On the outer end of a spoked drive wheel, one part must hold the outer bearing, anchor half the spokes and keep water out. A year's need is 120.

Measured outward from the hub shell's end face:
- Shell: bore 46, 3.5 deep; six clearance holes for M3 on a 54 circle, screwed from inside the shell.
- Bearing: 6004, 42 outside and 12 wide, from -2 to 10. Its outer ring turns under load and must not creep. Its inner ring slides on the fixed axle.
- Axle: 20 diameter, its tip at 13.5, moving about 0.05 with heat.
- Spokes: 18, 2 mm thick, on a 74 circle, in a 3 mm flange from 11 to 14.
- Bearing load: 110 N at rest, with jolts.
- Nothing beyond 25, so the robot still clears gates.
- Rain, mud, -10 to 40 °C.

The bearing's outer ring turns under its load, so a loose seat would let it creep. The nose is turned from 6061-T6 and its seat bored to 41.965 mm, 0.035 under the ring. A rise of 30 °C takes back about 42 × 12×10⁻⁶ × 30 = 0.015 mm.

The outer end is closed by 2.5 mm of metal, so it needs no seal. The axle's tip keeps 1 mm of air behind it, far more than its movement with heat. A 3 mm shoulder stops the outer ring only.

A spigot centres the nose in the shell. Behind it the body is 62 mm across, which leaves 4.5 mm between the M3 threads and the bearing seat. The threads are blind and 8 mm deep, so they open no way for water. The joint with the shell would, since the spigot has 0.03 mm of play, so the nose's face is set in sealant all round when it is screwed on.

The spoke flange is 83 mm across, with 3.2 mm of metal outside each hole. The whole part ends at 17 mm.

CAD program (build123d, mm):

```python
"""Hub nose. z runs outward along the axle; the hub shell's end face lies at z = 20."""

from math import cos, radians, sin
from build123d import *

NOSE_TAP = 8
SPOKES = 36
SPOKE_HOLE = 2.6
FLANGE_T = 3
FLANGES = {"inner": dict(r=84, z=-28, cross=1, first=0, side=-1), "outer": dict(r=37, z=31, cross=2, first=10, side=1)}
SLIP = 0.03
SEAT_FIT = 0.035
WHEEL_BEARING = (20, 42, 12)
AXLE_TIP = 33.5
HUB_END = 20
HUB_WALL = 3.5
NOSE_R, NOSE_PILOT_R, NOSE_CAP_R, NOSE_TIP, NOSE_SCREW_R, OUTER_BEARING_Z = 31, 23, 25, 37, 27, 18


def polar(r, angle):
    return r * cos(radians(angle)), r * sin(radians(angle))


def bolt_circle(r, count, first=0):
    return [polar(r, first + 360 * k / count) for k in range(count)]


def chamfered(outline):
    """An outline of (r, z) or (r, z, chamfer), with its chamfers worked out."""
    points = []
    for before, here, after in zip(outline[-1:] + outline, outline, outline[1:] + outline[:1]):
        corner = Vector(here[:2])
        points += [corner + (Vector(p[:2]) - corner).normalized() * here[2] for p in (before, after)] if len(here) > 2 else [corner]
    return [(p.X, p.Y) for p in points]


def half_section(outline):
    """The sketch that a turned piece is revolved from."""
    with BuildSketch(Plane.XZ) as section:
        Polygon(*chamfered(outline), align=None)
    return section.sketch


def circles(plane, places, d):
    with BuildSketch(plane) as sketch:
        with Locations(*places):
            Circle(d / 2)
    return sketch.sketch


def level(z):
    return Plane.XY.offset(z)


def spoke_holes(flange):
    return bolt_circle(FLANGES[flange]["r"], SPOKES // 2, FLANGES[flange]["first"])


OUTER_FLANGE_Z = FLANGES["outer"]["z"]
HUB_FLOOR = HUB_END - HUB_WALL
NOSE_SCREWS = bolt_circle(NOSE_SCREW_R, 6)
BEARING_R = (WHEEL_BEARING[1] - SEAT_FIT) / 2
BEARING_END = OUTER_BEARING_Z + WHEEL_BEARING[2]
NOSE_OUTLINE = [(BEARING_R, HUB_FLOOR, 0.5), (NOSE_PILOT_R - SLIP / 2, HUB_FLOOR, 0.5), (NOSE_PILOT_R - SLIP / 2, HUB_END), (NOSE_R, HUB_END, 0.5), (NOSE_R, OUTER_FLANGE_Z),
                (FLANGES["outer"]["r"] + 4.5, OUTER_FLANGE_Z, 0.5), (FLANGES["outer"]["r"] + 4.5, OUTER_FLANGE_Z + FLANGE_T, 0.5), (NOSE_CAP_R, OUTER_FLANGE_Z + FLANGE_T),
                (NOSE_CAP_R, NOSE_TIP, 1.5), (0, NOSE_TIP), (0, AXLE_TIP + 1), (BEARING_R - 3, AXLE_TIP + 1), (BEARING_R - 3, BEARING_END), (BEARING_R, BEARING_END)]

with BuildPart() as nose:
    revolve(half_section(NOSE_OUTLINE), Axis.Z)
    extrude(circles(level(OUTER_FLANGE_Z), spoke_holes("outer"), SPOKE_HOLE), FLANGE_T, mode=Mode.SUBTRACT)
    extrude(circles(level(HUB_END), NOSE_SCREWS, 3), NOSE_TAP, mode=Mode.SUBTRACT)

result = nose.part
```
